The part wanted here shears one staple off a strip and pushes it through paper, in a mini stapler. It is fixed in a cap that swings on a hinge. Distances are ahead of the hinge axis, heights from it.

1. Staples: 12.7 mm wide, 0.4 mm thick, 0.5 mm pitch, crowns at 2.5 mm, held against stops at 49 mm.
2. The channel is 13 mm wide; the exit slit is 0.7 mm.
3. The tip starts 1.3 mm above the crowns and ends at −4.3 mm. The cap turns 9.5 degrees for this, from 4.3 degrees above the magazine's line.
4. The force is 120 N.
5. A fixed tongue, 6 mm wide and 0.6 mm thick with its underside at 6.7 mm, must pass through the part and stop its rise.
6. The cap's flat seat is at 14.4 mm, measured in the cap. Its 2 mm posts stand at 35.5, 39.5 and 43.5 mm.

We need 500,000 a year for indoor use.

The blade must be no thicker than one staple yet not buckle, so it is 0.4 mm C45 strip. It is formed soft in a progressive die, then spring tempered and nickel plated.

It is 12.6 mm wide, with 0.2 mm of room a side in the channel and small chamfers at the tip's corners as a lead-in. A window 6.4 mm wide and 9 mm high lets the tongue through: 8.1 mm of stroke, 0.6 mm of tongue and some play. Its lower edge meets the tongue at rest. The two legs beside it are 3.1 mm wide. As a pinned column 14 mm long they buckle at about 345 N, well above 120 N.

One bend of 0.6 mm inside radius joins the blade to a flat seat with three 2.2 mm holes for the posts. The blade is raked 6 degrees. At the end of the stroke it leans only 6 + 4.3 − 9.5 = 0.8 degrees from the stops, so it lies along them in the narrow slit.

The model, in CadQuery:

```python
"""Driver."""

from math import cos, radians, sin, tan
import cadquery as cq


def turned(y, z, angle):
    """A point (y, z), lifted about the hinge."""
    a = radians(angle)
    return y * cos(a) + z * sin(a), z * cos(a) - y * sin(a)


REACH = 49
LIFT, CAP_TILT = 7.7, 12  # magazine and cap at rest
RISE = CAP_TILT - LIFT  # the cap over the magazine at rest
SHEET = 0.8
PLAY = 0.2
LEG = 6
FLOOR = -3.5
UNDER = FLOOR - SHEET
LEDGE = FLOOR + 10.2
FRAME_T = 0.6
FRAME_TOP = LEDGE + FRAME_T
TONGUE_X = 3
BLADE_T, BLADE_W, BLADE_R, BLADE_CORNER, TIP_Z = 0.4, 12.6, 0.6, 0.2, FLOOR + LEG + 1.3  # for 26/6 staples
RAKE = 6  # the flat blade keeps its tip on the stops, and lies along them in the slit
SEAT_Z = 14.4
SEAT_END = -33.2
POSTS = (-43.5, -39.5, -35.5)
POST_D = 2
TIP, SEAT_MID = turned(-REACH + BLADE_T / 2, TIP_Z, -RISE), SEAT_Z - BLADE_T / 2
KNEE = (TIP[0] + (SEAT_MID - TIP[1]) * tan(radians(RAKE)), SEAT_MID)
WINDOW_W, WINDOW_TOP = 2 * (TONGUE_X + PLAY), FRAME_TOP - UNDER + 2 * PLAY  # up from the tip
WINDOW_LOW = (LEDGE - TIP_Z) / cos(radians(RAKE + RISE))  # meets the tongue at rest

# half the sheet's thickness, across the tip and across the mitred knee
tip_y, tip_z = BLADE_T / 2 * cos(radians(RAKE)), BLADE_T / 2 * sin(radians(RAKE))
knee_y = BLADE_T / 2 * tan(radians(90 - RAKE) / 2)
outer = (KNEE[0] - knee_y, SEAT_Z)
inner = (KNEE[0] + knee_y, SEAT_Z - BLADE_T)

driver = (
    cq.Workplane("YZ")
    .polyline([
        (TIP[0] - tip_y, TIP[1] + tip_z),
        outer,
        (SEAT_END, SEAT_Z),
        (SEAT_END, SEAT_Z - BLADE_T),
        inner,
        (TIP[0] + tip_y, TIP[1] - tip_z),
    ])
    .close()
    .extrude(BLADE_W / 2, both=True)
    .edges(cq.selectors.NearestToPointSelector((0, *outer)))
    .fillet(BLADE_R + BLADE_T)
    .edges(cq.selectors.NearestToPointSelector((0, *inner)))
    .fillet(BLADE_R)
    .faces("<Z")
    .edges("not |X")
    .chamfer(BLADE_CORNER)  # lead-in between the walls
)

blade = cq.Plane(
    origin=(0, *TIP),
    xDir=(1, 0, 0),
    normal=(0, -cos(radians(RAKE)), sin(radians(RAKE))),
)
window = (
    cq.Workplane(blade)
    .center(0, (WINDOW_LOW + WINDOW_TOP) / 2)
    .placeSketch(cq.Sketch().rect(WINDOW_W, WINDOW_TOP - WINDOW_LOW).vertices().fillet(PLAY))
    .extrude(1, both=True)
)

result = (
    driver.cut(window)
    .faces(">Z")
    .workplane(origin=(0, 0, 0))
    .pushPoints([(0, y) for y in POSTS])
    .hole(POST_D + PLAY)
)
```
